Datum: gripper centreline (Y 0) and rail seat (Z 0); mm.
- Cross wall in a welded aluminium gripper frame, tying lower chords, deck and top beam.
- Top beam: underside Z 235. Chords: tops at Z -35, Y ±250 to ±290. Side gussets: inner faces Y ±283.
- Deck: channel ending on this wall, Y ±120, Z -34 to 6.
- Rail beams: 30 wide, at Y ±218, Z -2.5 to 17.5.
- Rails hang under these beams, 23 wide, Z 0 to -22. Their blocks slide past under the wall at Y ±194 to ±242, Z -5.5 to -40.
- Racks pass at Y ±38 to ±58, Z -34 to -14.
- Sliding carriages pass below Z -40. Only within Y ±95 may the wall reach lower, to Z -170.
- Air cylinder: axis Y 0, Z -95; neck 35, four M6 on a 38 square.
- A 16 mm conduit passes at Y -66, Z -72 in both walls, which are alike and stand half a turn apart; hoses pass above the deck.
- Loads: 1 kN sideways, 750 N from the cylinder.
- 120 a year.

So many things cross this wall that a flat plate with cut-outs beats any built-up frame. It is cut by laser from 10 mm 5052, which welds well.

The wall rises to the top beam, where it is 320 mm wide, so side loads go straight up without bending the chords. Its feet stand on the chords and meet the gussets at Y ±283.

The lower edge stays above the carriages, and at the rails it lies at Z -2.5, 3 mm above their blocks. Only a tongue, 176 mm wide, reaches down between them to hold the cylinder. Beside it, wings run 10 mm past the deck's flanges to give the weld a land.

Two windows save about 1.1 kg and pass the hoses. The three legs left are 40 to 50 mm wide at their narrowest. With 1 kN shared between them over 145 mm they see less than 10 MPa.

The racks get 32 mm square holes, 6 mm clear all round. The screw holes are drilled after welding.

The part in FreeCAD (millimetres):

```python
"""Bulkhead."""

import FreeCAD as App
import Part
from FreeCAD import Vector

CLEAR = {3: 3.4, 4: 4.5, 5: 5.5, 6: 6.6, 8: 9, 10: 11, 12: 13.5, 16: 17.5, 20: 22}
TRUSS = (40, 40, 2)
TRUSS_Y = 270
CHORD_LOW = -745
CHORD_HIGH = -475
GUSSET = (150, 6)
GUSSET_Y = 286  # in line with the chords' outer walls, which take its load in their plane
BULKHEAD_AT = 375
BULKHEAD_THICK = 10
BULKHEAD_TOP, BULKHEAD_SHOULDER, BULKHEAD_TONGUE, BULKHEAD_WINDOW = 160, -630, 88, [(25, -645, 20), (195, -635, 20), (135, -490, 20), (25, -490, 20)]
BULKHEAD_LAND = 10  # for the weld beside each flange of the deck
RAIL_SEAT = -690
RAIL_Y = 218
RAIL_BEAM = (30, 20)
RAIL_SHOULDER = 2.5
BLOCK_HEIGHT = 40
CARRIAGE_TOP = RAIL_SEAT - BLOCK_HEIGHT
RACK_MODULE = 2
RACK_PINION = 40
RACK = 20
RACK_FOOT = 6
SIDE_CYLINDER_Z = -785
SENSOR_WAY = (66, -762)
SENSOR_CONDUIT = 16
DECK = (2 * BULKHEAD_AT, 240, 40)


def square_of(x, y):
    return [(sx * x, sy * y) for sx in (1, -1) for sy in (1, -1)]


def rounded(corners):
    """The face of an outline given by corners (x, y, r)."""
    points = [Vector(x, y, 0) for x, y, r in corners]
    ends, arcs = [], []
    for k, (x, y, r) in enumerate(corners):
        corner = points[k]
        if not r:
            ends.append((corner, corner))
            arcs.append(None)
            continue
        a = (points[k - 1] - corner).normalize()
        b = (points[(k + 1) % len(points)] - corner).normalize()
        sine = a.cross(b).Length
        reach = r * (1 + a.dot(b)) / sine
        centre = corner + (a + b) * (r / sine)
        middle = centre - (a + b).normalize() * r
        start, end = corner + a * reach, corner + b * reach
        ends.append((start, end))
        arcs.append(Part.Arc(start, middle, end).toShape())
    edges = []
    for k, arc in enumerate(arcs):
        if arc:
            edges.append(arc)
        edges.append(Part.LineSegment(ends[k][1], ends[(k + 1) % len(ends)][0]).toShape())
    return Part.Face(Part.Wire(edges))


def oblong(width, height, r, at=(0, 0)):
    return [(at[0] + sx * width / 2, at[1] + sy * height / 2, r) for sx, sy in ((-1, -1), (1, -1), (1, 1), (-1, 1))]


def prism(corners, thick):
    return rounded(corners).extrude(Vector(0, 0, thick))


def sized(points, d, about=(0, 0)):
    return [(about[0] + x, about[1] + y, d) for x, y in points]


HALF = TRUSS[0] / 2
PITCH_RADIUS = RACK_MODULE * RACK_PINION / 2
RACK_LOW = CARRIAGE_TOP + RACK_FOOT
RACK_BACK = PITCH_RADIUS - RACK_MODULE + RACK
RACK_Y = RACK / 2 - RACK_BACK


def make_bulkhead():
    """Drawn flat: X is the gripper's Y, Y is its height, with the rail seat at -690, and Z is the thickness.
    The rails and their blocks pass under its lower edge, beside the tongue that holds the side cylinder and the wings that take the deck's flanges."""
    inner, outer, foot, edge, low = TRUSS_Y - HALF - 2, GUSSET_Y - GUSSET[1] / 2, CHORD_LOW + HALF, RAIL_SEAT - RAIL_SHOULDER, SIDE_CYLINDER_Z - 38
    wing, under = DECK[1] / 2 + BULKHEAD_LAND, CARRIAGE_TOP + 2
    side = [(45, low, 10), (BULKHEAD_TONGUE, SENSOR_WAY[1] - 15, 20), (BULKHEAD_TONGUE, under, 8), (wing, under, 3), (wing, edge, 10), (inner, edge, 2), (inner, foot, 0), (outer, foot, 0), (outer, BULKHEAD_SHOULDER, 0),
            (BULKHEAD_TOP, CHORD_HIGH + HALF, 0)]
    holes = [(0, SIDE_CYLINDER_Z, 35.5), *sized(square_of(19, 19), CLEAR[6], (0, SIDE_CYLINDER_Z)), *[(way * SENSOR_WAY[0], SENSOR_WAY[1], SENSOR_CONDUIT + 1) for way in (1, -1)]]
    part = prism(side + [(-x, z, r) for x, z, r in side[::-1]], BULKHEAD_THICK)
    tools = [Part.makeCylinder(d / 2, BULKHEAD_THICK, Vector(x, y, 0)) for x, y, d in holes]
    for way in (1, -1):
        tools.append(prism([(way * x, z, r) for x, z, r in BULKHEAD_WINDOW][::way], BULKHEAD_THICK))
        tools.append(prism(oblong(RACK + 12, RACK + 12, 6, (way * RACK_Y, RACK_LOW + RACK / 2)), BULKHEAD_THICK))
        tools.append(prism(oblong(RAIL_BEAM[0] + 0.4, 2 * RAIL_BEAM[1], 0, (way * RAIL_Y, edge)), BULKHEAD_THICK))
    return part.cut(tools).removeSplitter()


result = make_bulkhead()
Part.show(result)
```
